The spray tank of a drone drains through a neck in its underside. This cap closes it and carries what the outlet needs.

The neck has an M60 × 3 outside thread, 13 long, and a 37 bore. A foam gasket, 54 outside, is squeezed to 2 mm on its end. Inside the neck stand a suction strainer, 18 in diameter on a G1/4 thread 7 long, and a level sensor's 6 mm probe. Outside, in line with the strainer, goes a hose fitting with a G1/4 thread 7 long and a 17 mm hexagon. The sensor has an M8 × 1 thread, 15 long, and a 12 mm hexagon.

The owner unscrews the cap by hand, in wet gloves, to clean the strainer. The liquid holds copper and sulphur. Forty a year.

Copper sprays would pit aluminium, and forty caps don't pay for a mould, so the cap is turned from acetal bar, then drilled and tapped, and its flutes are milled.

Strainer and fitting share one G1/4 hole right through the floor. Their threads take 7 + 7 mm, so the floor is 15 thick, which also suits the sensor's thread.

The G1/4 hole sits 8 off centre and the M8 × 1 hole 13 off on the other side. The strainer then reaches 17 from the centre and the probe 16, inside the neck's 18.5, and the two hexagons keep about 4 mm between them.

The mouth is 14 deep. With the gasket at 2 mm its rim stays 1 mm clear of the tank, so the gasket takes the tightening. A relief behind the thread clears the neck's end.

For wet gloves the 70 mm outside has twelve flutes, 2 deep, which leave 3 mm over the thread.

The model, in FreeCAD:

```python
"""Outlet cap."""

import FreeCAD as App
import Part
from FreeCAD import Vector

LEAD_IN = 0.5
G14 = (13.16, 1.337)
NECK_D = 60
CAP_D = 70
CAP_DEPTH = 14
CAP_RELIEF = 5
OUTLET_FLOOR = 15
FLUTES, FLUTE_D, FLUTE_DEPTH, FLUTE_FOOT = 12, 12, 2, 6  # finger grips round the cap
OUTLET_Y = -8
LEVEL_Y = 13
LEVEL_THREAD = 8


def outline(points):
    """A closed face through the points on XZ; it is the half section of a turned piece."""
    corners = [Vector(x, 0, z) for x, z in points]
    return Part.Face(Part.makePolygon(corners + corners[:1]))


def post(d, z0, z1, x=0, y=0):
    return Part.makeCylinder(d / 2, abs(z1 - z0), Vector(x, y, min(z0, z1)))


CAP_RELIEF_D, FLUTE_AT = NECK_D + 0.6, (CAP_D + FLUTE_D) / 2 - FLUTE_DEPTH


def cap_profile(floor):
    return [(CAP_D / 2 - LEAD_IN, -CAP_DEPTH), (CAP_D / 2, LEAD_IN - CAP_DEPTH), (CAP_D / 2, floor - 2), (CAP_D / 2 - 2, floor)]


def cap_blank(floor):
    """z = 0 is the face that presses the gasket; the mouth looks down.

    Under the tank the cap sits the other way up, mouth upward, so OUTLET_Y and LEVEL_Y change sign here.
    """
    section = outline([(0, -CAP_DEPTH), *cap_profile(floor), (0, floor)])
    cap = section.revolve(Vector(0, 0, 0), Vector(0, 0, 1), 360)
    cap = cap.cut(post(NECK_D, 0, -CAP_DEPTH))
    cap = cap.cut(post(CAP_RELIEF_D, 0, -CAP_RELIEF))
    flute = post(FLUTE_D, FLUTE_FOOT - CAP_DEPTH, floor, x=FLUTE_AT)
    flutes = [flute.rotated(Vector(0, 0, 0), Vector(0, 0, 1), i * 360 / FLUTES) for i in range(FLUTES)]
    return cap.cut(flutes)


cap = cap_blank(OUTLET_FLOOR)
cap = cap.cut(post(G14[0], -CAP_DEPTH, OUTLET_FLOOR, y=-OUTLET_Y))
cap = cap.cut(post(LEVEL_THREAD, -CAP_DEPTH, OUTLET_FLOOR, y=-LEVEL_Y))

result = cap
Part.show(result)
```
